Anglers scrape scales off with this fold-out implement, which lies against a handle's side plate.

Axes: origin on the pivot, x along the stowed piece, y toward the handle's back.
- It turns on a 4.9 mm pin, in a 1.2 mm place between that plate and a spacer, which a wave washer presses on it with 30 N.
- A 1.2 mm leaf spring presses on it from +y. The underside is at y = 5 between x = 15.6 and 32 and slopes up from there to an end 2.3 mm behind the pin, at 2.7° at rest and 6° at most. The leaf must hold the piece stowed and at half a turn, where the leaf's end is the stop.
- For a nail, the plate is open to y = -4.8 between x = 23.5 and 31.
- 70 mm of length is free.
- Lifts scales without slitting skin; 20 N sideways at the tip.
- Slime and salt water, rinsed after use. 50,000 a year.

Scales need a row of blunt teeth, so the working edge is left as blanked and tumbled, with no bevel. It has ten scallops at 3.55 mm pitch, about 32 mm from first crest to last. Crests and troughs have a 1.2 mm radius, which leaves them about 0.7 mm deep: enough to catch a scale, too round to cut, and easy to rinse.

The piece is 420 stainless at 50 HRC, 1.2 mm thick and 68 mm long, and reaches 61 mm from the pin's centre. With 20 N sideways at the tip, the section near the base, about 12 mm wide, sees some 330 MPa.

Its base has an R6.6 round, which lifts the leaf to 6°, a flat for each rest position, and an undercut shoulder that stops against the leaf's end. The scallops start below y = 5, so they clear the leaf.

A nail groove 0.55 mm deep faces the plate's opening and leaves 0.65 mm of metal behind it.

CAD program (CadQuery, mm):

```python
"""Fish scaler."""

from math import cos, radians, sin, tan
import cadquery as cq

BORE = 5
LEAF_Y = 5
LEAF_SLOPE = 6
LEAF_TAIL = 3
BASE_R, STOWED_FLAT, OPEN_FLAT, SPINE = 6.6, 5.9, 5.8, -7.8  # the cam, and the heights of its two corners
KICK = [(8, LEAF_Y - 0.3, 4), (11.5, LEAF_Y + 0.2, 1)]  # meets the leaf as it lies on the stowed flats
NICK_X = 27
NICK_RIM = 1.1
NICK_DEPTH = 0.55
NICK_R = 40
NICK_W = 3
SCALER_T, SCALLOP_FROM, SCALLOP_PITCH, SCALLOPS, SCALLOP_DEPTH = 1.2, 20.3, 3.55, 10, 1.3
SCALER_TOP, SCALER_FALL = 4.7, 2.6
SCALER_TIP = [(55.5, 1.2, 3), (61.2, 3.8, 2.5), (61.2, -4.6, 2.5), (47, SPINE, 20)]


def outline(corners):
    """The open path along corners (x, y, radius)."""
    path = cq.Workplane("XY").moveTo(*corners[0][:2])
    for before, (x, y, r), after in zip(corners, corners[1:], corners[2:]):
        if not r:
            path = path.lineTo(x, y)
            continue
        corner = cq.Vector(x, y)
        back = (cq.Vector(*before[:2]) - corner).normalized()
        ahead = (cq.Vector(*after[:2]) - corner).normalized()
        half = back.getAngle(ahead) / 2
        start = corner + back * (r / tan(half))
        middle = corner + (back + ahead).normalized() * (r / sin(half) - r)
        end = corner + ahead * (r / tan(half))
        path = path.lineTo(start.x, start.y).threePointArc((middle.x, middle.y), (end.x, end.y))
    return path.lineTo(*corners[-1][:2])


def blank(corners):
    """The base that all implements share (cam, two detent flats, kick, stop shoulder), and the outline from kick to spine.
    Open, a corner stands 0.2 above the leaf as it lies on the stowed bases: it takes the whole leaf, which turns it to the stop with 0.2 N m.
    The shoulder is undercut by the leaf's slope, so that the leaf's end cannot jump it."""
    stowed, opened = ((-(BASE_R ** 2 - y ** 2) ** 0.5, y) for y in (STOWED_FLAT, -OPEN_FLAT))
    shoulder, root = ((LEAF_TAIL / cos(radians(LEAF_SLOPE)) + y * tan(radians(LEAF_SLOPE)), y) for y in (SPINE, -OPEN_FLAT))
    return (
        outline([(*stowed, 0), *KICK, *corners, (*shoulder, 0), (*root, 0.3), (*opened, 0)])
        .threePointArc((-BASE_R, 0), stowed)
        .close()
        .moveTo(0, 0)
        .circle(BORE / 2)
    )


def scaler_blank():
    """Rounded crests and troughs on an edge that falls toward the tip."""
    wave = [(SCALLOP_FROM + i * SCALLOP_PITCH / 2, SCALER_TOP - i * SCALLOP_PITCH / 2 * tan(radians(SCALER_FALL)) - i % 2 * SCALLOP_DEPTH, 1.2)
            for i in range(-1, 2 * SCALLOPS - 1)]
    return blank([(14, 3.8, 3), *wave, *SCALER_TIP])


t = SCALER_T

# The cutter that leaves the nail groove in the lower face
nick = (
    cq.Workplane("XZ", origin=(NICK_X, SPINE + NICK_RIM, -t / 2 - (NICK_R - NICK_DEPTH)))
    .circle(NICK_R)
    .extrude(-NICK_W)
)

result = scaler_blank().extrude(t / 2, both=True).cut(nick)
```
